A sliding fork weighing 9 kg runs onto a small shock absorber at each end of its stroke. We need a holder for the absorber, the same at both ends. It hangs under a 9.5 mm aluminium plate. The absorber is threaded M10 × 1 over its whole 39 mm and lies level, its axis 17 mm below the plate. Its position must be adjustable by a few millimetres and then locked with a 3 mm nut. Each stop takes 2.8 J over 7 mm, eight times a minute.

Space is tight. From the absorber's axis there are 14 mm to an air cylinder on one side and 14 mm to a guide carriage on the other. The moving slide passes 28 mm below the plate. Count on 800 holders a year.

A plain block does this, so it is sawn from 25.4 mm square 6061 bar and only drilled and tapped. The bar's own width leaves 1.3 mm on either side and 2.6 mm above the slide, so no face needs machining.

It is 19 mm long. The absorber screws right through it and stands out about 10 mm at each end, which leaves room for the lock nut and for setting the stop.

The stop averages 2.8 J / 7 mm = 400 N, 17 mm below the plate: 6.8 N m that tries to tip the block. Two M5 screws come down through the plate. Over the 9.5 mm from their line to the block's edge, each takes 6.8 / 0.0095 / 2 = 360 N, which is little for an M5. They stand 7.5 mm either side of the middle, so their holes go down beside the absorber's thread and do not break into it. Anodising finishes the block.

CAD program (CadQuery, mm):

```python
"""Absorber holder."""

import cadquery as cq

PITCH = {5: 0.8}
HEAD_T = 9.53
ABSORBER_D = 10
ABSORBER_Z = -17  # from the holder's top face
HOLDER = (19, 25.4)
BOLT_D, BOLT_LENGTH = 5, 20
BOLT_POINTS = [(0, -7.5), (0, 7.5)]

length, side = HOLDER
pitch = PITCH[BOLT_D]
thread_depth = BOLT_LENGTH - HEAD_T + 2 * pitch

# Threads have their drilled hole below them.
result = (
    cq.Workplane("XY")
    .box(length, side, side, centered=(True, True, False))
    .translate((0, 0, -side))
    .faces(">Z").workplane(origin=(0, 0, 0))
    .pushPoints(BOLT_POINTS)
    .hole(BOLT_D, thread_depth)
    .faces(">Z").workplane(origin=(0, 0, 0))
    .pushPoints(BOLT_POINTS)
    .hole(BOLT_D - pitch, thread_depth + 2 * pitch)
    .faces(">X").workplane(origin=(0, 0, ABSORBER_Z))
    .hole(ABSORBER_D)
)
```
